This part is the bottom of an indoor transport robot's frame. Datum: midway between the drive wheels, on the part's upper face, 45 mm above the floor; +y is to the rear.
- 3 mm walls stand on it, outer faces at x ±123 and y ±139.
- Wheel brakes reach in to x ±159.5 and hang below the datum. Axle clamps (x ±129 to ±157, y ±25) are fitted from below.
- Tyres at x ±180 to ±234 ride up and down through the plate's level, as far as y ±80. Castors, on a level floor, sweep 68 mm round (±166, ±215).
- Arm supports stand at x ±123 to ±163, y 46 to 136.
- A battery 168 mm wide slides in from the rear and must be gathered and guided. Two guide bars, welded on at x ±84.5 to ±98.5, y 48 to 92, centre its nose.
- A threshold roller at y −235, axis 5.5 mm below the datum, pushes up with 800 N. Its M8 × 50 cross bolt goes in from below. Two 3 mm lugs, 31 mm apart and 63 mm long, hold it; they are welded into an opening in the plate, between two ribs 24 mm high that cross the tongue at y −202 and −268.
- End plates stand on it at x ±88 to ±112, y ±262 to ±281.5, screwed at (±100, ±269), and hold its ends.
- Also screwed on: side covers (±218, ±112), tray pillars (±104, ±118). Held by nuts on M4 press-in studs, in 4 mm holes: motor driver (±70, −45 and −115), battery socket (±24, 22.5), brake resistor (−98, −30 and −102).
- 600 a year.

One sheet of 3 mm S235, laser-cut and bent, locates everything that stands on it but the battery's guide bars, which need a jig. Slots with 0.4 mm play take tabs on the walls, so the frame sets itself up for welding. The opening for the roller's lugs has the same play, at 37.4 × 63.4 mm: in one of 37 × 63 mm the lugs, themselves 63 mm long, could jam, and across it 3 + 31 + 3 = 37 mm would fill its whole width, so that thick sheet would pinch the roller. The lugs are welded with a 31 mm spacer between them, and the ribs are set against the lugs.

Between y −88 and 43 the plate is only 254 mm wide, which frees the brakes and opens the axle clamps from below. Ears 456 mm wide reach out to the covers' screws.

A tongue runs to each end, with edges turned up 24 mm. At the rear they stand 170 mm apart, 1 mm clear of the battery on each side, and their ends flare out 4.5 mm to gather it. At the front they stiffen the sheet round the roller.

Reliefs of 3 mm radius end each bend. There the flat front tongue alone would see 800 × 88 / 237 = 297 MPa as a cantilever, so it relies on the end plate. The bolt's slot leaves 6 mm of flat beside each bend, to be load-tested.

Cut edges are brushed to a 0.3 mm break before bending.

CAD program (build123d, mm):

```python
"""Floor plate. z = 0 on its upper face. The turned-up edges of its rear tongue are the battery's rails; those of the front one stiffen it round the roller."""

import math
from build123d import *

SIDES = (1, -1)


def paired(*points):
    """Each point and its mirror image in x."""
    return [(s * x, *rest) for x, *rest in points for s in SIDES]


def corners(w, h, x=0, y=0):
    return [(x + s * w / 2, y + end * h / 2) for end in (-1, 1) for s in SIDES]


CASTOR_X = 166
CASTOR_PITCH = 46
ROLLER_Y = -235
ROLLER_GAP = 31
ARM_X = CASTOR_X - CASTOR_PITCH / 2
BRACKET, BRACKET_Y = (40, 80, 4), 46  # the rectangular tube in which an arm rocks, and its front end
FRAME_T, PLATE_T = 3, 2
FLOOR_HALF_W = 127
FLOOR_HALF_L = 144
FLOOR_EAR = (228, 88)
FLOOR_STEP = 170  # its half width under the pivot brackets
RAIL_X, RAIL_H, RAIL_SPAN = 85, 24, (150, 256)
FLARE_L, FLARE_H, FLARE_OUT = 16, 16, 4.5  # the rear rails' ends are bent out, and gather the battery
FOOT_X, FOOT_Y, FOOT_SCREW = (88, 112), 262, (100, 269)
CROSS_Y = 139
SIDE_X = ARM_X - BRACKET[0] / 2
TAB, TAB_PLAY, CROSS_TAB_X, SIDE_TAB_Y = 20, 0.4, 185, 70
COVER_SCREWS = corners(436, 224)
LUG = 63  # length of the roller lugs, between two ribs
END_Y = 281.5
BATTERY = (168, 250, 90)
BATTERY_FRONT = END_Y + PLATE_T - BATTERY[1]
INLET, INLET_PITCH, INLET_GAP = (36, 20, 34), 48, 1  # the socket that the battery slides into; its ears seat first
INLET_AT = (0, BATTERY_FRONT - INLET_GAP - INLET[1] / 2)
RESISTOR_AT = (-98, -66)
RESISTOR_PITCH = 72
DRIVER_AT = (0, -80)
DRIVER_PITCH = (140, 70)
SHELF_PILLARS = corners(208, 236)
CLEAR = {3: 3.4, 4: 4.5, 5: 5.5, 6: 6.6, 8: 9}  # clearance holes
EDGE_BREAK = 0.3  # on the cut edges that a hand meets, where a piece is too large to tumble: plate is chamfered, sheet is brushed before it is bent
UP = (0, 0, 1)
DOWN = (0, 0, -1)
ASTERN = (0, 1, 0)


def facing(way, *points):
    """Places at the points, their z along `way`."""
    return [Plane(p, z_dir=way).location for p in points]


def level(points, z):
    return [(x, y, z) for x, y in points]


def in_line(at, dx=0, dy=0):
    return [(at[0] + s * dx / 2, at[1] + s * dy / 2) for s in SIDES]


def holes(points, d, depth, way=UP):
    with Locations(*facing(way, *points)):
        Hole(d / 2, depth)


def round_off(points, r):
    """Fillets the corners of the open sketch that lie at the points."""
    sketch = BuildSketch._get_context()
    fillet([v for v in sketch.vertices() if any(math.dist((v.X, v.Y), p) < 0.01 for p in points)], r)


def break_edges(sheet, t, size):
    """Breaks the cut edges on both faces of a sheet t thick, but for its round holes; size 0 leaves them as cut."""
    if size:
        normals = {}
        for face in sheet.faces():
            for edge in face.edges():
                normals.setdefault(edge, []).append(face.normal_at(edge @ 0.5))
        chamfer([e for e, n in normals.items() if not e.is_closed and abs(e.length - t) > 0.01 and n[0].get_angle(n[-1]) > 60], size)


def bent(t, *middle):
    """The section of a sheet t thick along its middle line, with bends of inside radius t."""
    line = [Vector(p) for p in middle]
    normals = [Vector(0, 0, 1).cross(b - a).normalized() for a, b in zip(line, line[1:])]
    mitres = [normals[0], *[(a + b) / (1 + a.dot(b)) for a, b in zip(normals, normals[1:])], normals[-1]]
    sides = {s: [tuple(p + m * s * t / 2)[:2] for p, m in zip(line, mitres)] for s in SIDES}
    with BuildSketch() as section:
        Polygon(*sides[-1], *sides[1][::-1], align=None)
        for k, (a, b) in enumerate(zip(normals, normals[1:]), 1):
            inside = 1 if a.cross(b).Z > 0 else -1
            round_off([sides[inside][k]], t)
            round_off([sides[-inside][k]], 2 * t)
    return section.sketch


FOOT_SCREWS = corners(2 * FOOT_SCREW[0], 2 * FOOT_SCREW[1])
DRIVER_SCREWS, INLET_SCREWS, RESISTOR_SCREWS = corners(*DRIVER_PITCH, *DRIVER_AT), in_line(INLET_AT, INLET_PITCH), in_line(RESISTOR_AT, dy=RESISTOR_PITCH)
FLOOR_STUDS = DRIVER_SCREWS + INLET_SCREWS + RESISTOR_SCREWS
edge_break = EDGE_BREAK

t, neck = FRAME_T, RAIL_X - FRAME_T
quarter = [FLOOR_EAR, (FLOOR_EAR[0], FLOOR_HALF_L), (neck, FLOOR_HALF_L), (neck, FOOT_Y), (FOOT_X[1], FOOT_Y), (FOOT_X[1], END_Y)]
waist = [(FLOOR_HALF_W, -FLOOR_EAR[1]), (FLOOR_HALF_W, BRACKET_Y - t), (FLOOR_STEP, BRACKET_Y - t), (FLOOR_STEP, FLOOR_EAR[1])]
half = [(x, -y) for x, y in quarter[::-1]] + waist + quarter
spans = ((-RAIL_SPAN[1], -RAIL_SPAN[0]), (RAIL_SPAN[0], RAIL_SPAN[1] - FLARE_L - 2 * t))
with BuildPart() as floor:
    with BuildSketch():
        Polygon(*half, *[(-x, y) for x, y in half[::-1]], align=None)
        round_off(paired(*[p for p in half if p[0] != neck]), 4)
        with Locations(*paired(*[(neck, y) for start, end in spans for y in (start - t, end + t)])):
            Circle(t, mode=Mode.SUBTRACT)  # bend reliefs
        with Locations((0, ROLLER_Y)):  # for the roller and the way of its bolt
            Rectangle(ROLLER_GAP + 2 * t + TAB_PLAY, LUG + TAB_PLAY, mode=Mode.SUBTRACT)
            SlotOverall(152, 26, mode=Mode.SUBTRACT)
        with Locations(*corners(2 * CROSS_TAB_X, 2 * CROSS_Y - t)):
            Rectangle(TAB + TAB_PLAY, t + TAB_PLAY, mode=Mode.SUBTRACT)
        with Locations(*corners(2 * SIDE_X - t, 2 * SIDE_TAB_Y)):
            Rectangle(t + TAB_PLAY, TAB + TAB_PLAY, mode=Mode.SUBTRACT)
    extrude(amount=-t)
    for s in SIDES:
        rail = bent(t, (s * (neck - 2 * t), -t / 2), (s * (RAIL_X + t / 2), -t / 2), (s * (RAIL_X + t / 2), RAIL_H))
        for start, end in spans:
            extrude(Plane.XZ.offset(-start) * rail, end - start, dir=ASTERN)
        x = s * (RAIL_X + t / 2)
        flare = bent(t, (x, spans[1][1] - t), (x, RAIL_SPAN[1] - FLARE_L), (x + s * FLARE_OUT, RAIL_SPAN[1]))
        extrude(Plane.XY.offset(RAIL_H) * flare, FLARE_H, dir=DOWN)
    for d, points in ((4, FLOOR_STUDS), (CLEAR[5], SHELF_PILLARS + COVER_SCREWS), (CLEAR[4], FOOT_SCREWS)):
        holes(level(points, 0), d, t)
    break_edges(floor, t, edge_break)

result = floor.part
```
